The threading door of a film carriage swings 135° on an upright shaft between two plates. Design the shaft. Heights are from its lower end.

Each plate holds a flanged plain bush of 12 mm bore. The lower flange's top is at 8.35; the upper flange's underside is at 533, and that bush ends at 541.35. The door has two arms of 6.35 mm steel with 14.2 mm bores, fixed to the shaft for good. The lower arm must lie at 10 to 16.35 and the upper one at 520 to 526.35, because film idlers are clamped between them. The film loads each bush with up to 300 N sideways. The door's weight rests on the lower bush. It is opened by hand at each roll change, indoors. We need 300 a year.

The shaft's shoulders set every height, so the welder needs no gauge. From bright S235 bar I turn a 16 mm middle part between 16.35 and 520. Each arm slides over a 14 mm seat against one end of it and is welded there. S235 suits the welding.

The 14 mm seats step down to 11.95 mm journals for the bushes. The lower step, at 8.35, rests on the bush's flange and carries the door. The upper one ends at 532, 1 mm under its flange, so the door has end play and cannot bind if the plates are slightly out.

Stress is low. The upper bush is the farther one from its arm: 300 N acts about 14 mm from the arm's middle, which makes 4,200 N·mm, and on the journal's 167 mm³ that is 25 MPa. Stiffness over half a metre is why the middle stays at 16 mm.

CAD program (build123d, mm):

```python
"""Door shaft."""

import math
from build123d import *

PLATE6 = 6.35
PLATE10 = 9.53
BUSH_FLANGE = 2
JOURNAL = 11.95
TOP_PLATE_Z = 535
DRIVE_Z = TOP_PLATE_Z + PLATE6
SWING_LOW = 10
SWING_HIGH = 520
SWING_SEAT = 14
CAM_Z = DRIVE_Z + 1


def outline(*corners):
    """A face from its corners (x, y), or (x, y, radius) where they are rounded."""
    points, ends, edges = [Vector(c[:2]) for c in corners], [], []
    for k, corner in enumerate(corners):
        here = points[k]
        if len(corner) < 3:
            ends.append((here, None, here))
            continue
        back, on = (points[k - 1] - here).normalized(), (points[(k + 1) % len(points)] - here).normalized()
        half = math.radians(back.get_angle(on)) / 2
        leg = corner[2] / math.tan(half)
        ends.append((here + back * leg, here + (back + on).normalized() * (corner[2] / math.sin(half) - corner[2]), here + on * leg))
    for (start, middle, end), following in zip(ends, ends[1:] + ends[:1]):
        if middle is not None:
            edges.append(Edge.make_three_point_arc(start, middle, end))
        if (following[0] - end).length > 1e-6:
            edges.append(Edge.make_line(end, following[0]))
    face = Face(Wire(edges))
    return face if face.normal_at().Z > 0 else -face


def steps(z, *lengths, edge=0.5, inside=False):
    """A turned contour as (diameter, z): it starts at z, each step is (diameter, where it ends), and free edges are chamfered."""
    way, points = -1 if inside else 1, []
    for k, (d, end) in enumerate(lengths):
        opens, closes = k == 0 or way * (d - lengths[k - 1][0]) > 0, k == len(lengths) - 1 or way * (d - lengths[k + 1][0]) > 0
        points += [(d - 2 * way * edge, z), (d, z + edge)] if opens else [(d, z)]
        points += [(d, end - edge), (d - 2 * way * edge, end)] if closes else [(d, end)]
        z = end
    return points


def section(outer, inner=None):
    """Half the section of a turned piece, for a sketch on Plane.XZ."""
    inner = inner or [(0, outer[0][1]), (0, outer[-1][1])]
    return outline(*[(d / 2, z) for d, z in [*outer, *inner[::-1]]])


def cut_grooves(grooves):
    for root, d, z, width in grooves:
        revolve(Plane.XZ * outline((root / 2, z), (d / 2 + 1, z), (d / 2 + 1, z + width), (root / 2, z + width)), Axis.Z, mode=Mode.SUBTRACT)


SWING_SHAFT, DOOR_SHAFT = (steps(0, (JOURNAL, PLATE6 + BUSH_FLANGE), (SWING_SEAT, SWING_LOW + PLATE6), (16, SWING_HIGH), (SWING_SEAT, TOP_PLATE_Z - BUSH_FLANGE - 1), (JOURNAL, top), edge=0.3)
                           for top in (CAM_Z + PLATE10 + 1, DRIVE_Z))  # shoulders set the arms' height; 1 of end play
outer = DOOR_SHAFT
inner = None
grooves = ()

with BuildPart() as piece:
    with BuildSketch(Plane.XZ):
        add(section(outer, inner))
    revolve(axis=Axis.Z)
    cut_grooves(grooves)

result = piece.part
```
